Welders read the tilt angle of a positioner's table from a dial that turns with the pivot; a fixed mark beside it is needed. The dial is 106 mm across, marked every 5 degrees near its edge, and its face stands 25.8 mm outside the machine's side plate. A cam of the same diameter turns beneath it. The side plate has two M4 threads on one radial line, 82 and 94 mm from the pivot's axis. Nothing loads the mark except a stray glove or cable, and it should stand out against blue paint. 150 are wanted a year.

To avoid misreading from the side, the mark must lie level with the dial's face. I bend a strip of 1.5 mm DC01 to a step: its foot lies on the side plate, and its upper face comes to 25.8 mm, flush with the dial.

The tip ends at 54 mm radius, 1 mm outside the dial's edge, so it never rubs. The riser stands at 70 mm, 17 mm clear of the turning cam. The strip is 12 mm wide, and narrows over its last 12 mm to a 1 mm tip, fine enough for 5 degree marks. It stands a brush from a glove, but not a hard snag: its section modulus is 12 × 1.5² / 6 = 4.5 mm³, so at a yield of about 200 MPa it bears 900 N mm, and an outward pull of about 38 N at the tip, 24 mm from the inner screw's head, bends it for good. A bent pointer must be straightened or replaced, and set again.

Two 4.5 mm holes on the centre line hold it with no other locating feature. Round M4 screws 12 mm apart, their play lets the tip stray 1.4 mm, or 1.5 degrees on the dial, to either side. So the tip is set to the dial's 0 mark with the table level, and then the screws are tightened. Both bends have a 1.5 mm inside radius. It is painted red.

CAD program (OpenSCAD, mm):

```openscad
// Pointer.

$fn = 96;

HALF_WIDTH = 360;
POST_H = 30;
SIDE_T = 10;
INSIDE_Y = HALF_WIDTH - SIDE_T - POST_H;
END_PLAY = 0.2;
SHIM_T = 2;
BUSH_FLANGE_T = 3;
BOSS_END_Y = INSIDE_Y - BUSH_FLANGE_T - END_PLAY - SHIM_T;
TRUNNION_OUT = 49;
TRUNNION_END_Y = BOSS_END_Y + TRUNNION_OUT;
CAM_T = 20;
DIAL_D = 106;
DIAL_T = 2;
POINTER_T = 1.5;
POINTER_W = 12;
POINTER_SCREWS = [82, 94];
BEND_R = 1.5;
CLEAR_4 = 4.5;

rise = TRUNNION_END_Y + CAM_T + DIAL_T - HALF_WIDTH - POINTER_T;
tip = DIAL_D / 2 + 1;
step = POINTER_SCREWS[0] - 12;
tail = POINTER_SCREWS[1] + 7;
eps = 0.01;

function arc(centre, r, from, to) =
    let (n = $fn / 4)
    [for (i = [0:n]) let (a = from + (to - from) * i / n) centre + r * [cos(a), sin(a)]];

// One face of the bent sheet, from tip to tail, at a depth t into the metal.
function face(t) = concat(
    [[tip - eps, rise + t]],
    arc([step - BEND_R, rise - BEND_R], BEND_R + t, 90, 0),
    arc([step + POINTER_T + BEND_R, POINTER_T + BEND_R], BEND_R + POINTER_T - t, 180, 270),
    [[tail + eps, t]]
);

function reversed(points) = [for (i = [len(points) - 1:-1:0]) points[i]];

// The section of bent sheet.
module strip() {
    polygon(concat(face(0), reversed(face(POINTER_T))));
}

// The pointer seen from above.
module outline() {
    half = [[tip, 0.5], [tip + POINTER_W, POINTER_W / 2], [tail, POINTER_W / 2]];
    polygon(concat([for (p = half) [p.x, -p.y]], reversed(half)));
}

difference() {
    intersection() {
        rotate([90, 0, 0])
            linear_extrude(POINTER_W + 2 * eps, center = true)
                strip();
        translate([0, 0, -eps])
            linear_extrude(2 * rise)
                outline();
    }
    for (x = POINTER_SCREWS)
        translate([x, 0, -eps])
            cylinder(d = CLEAR_4, h = POINTER_T + 2 * eps);
}
```
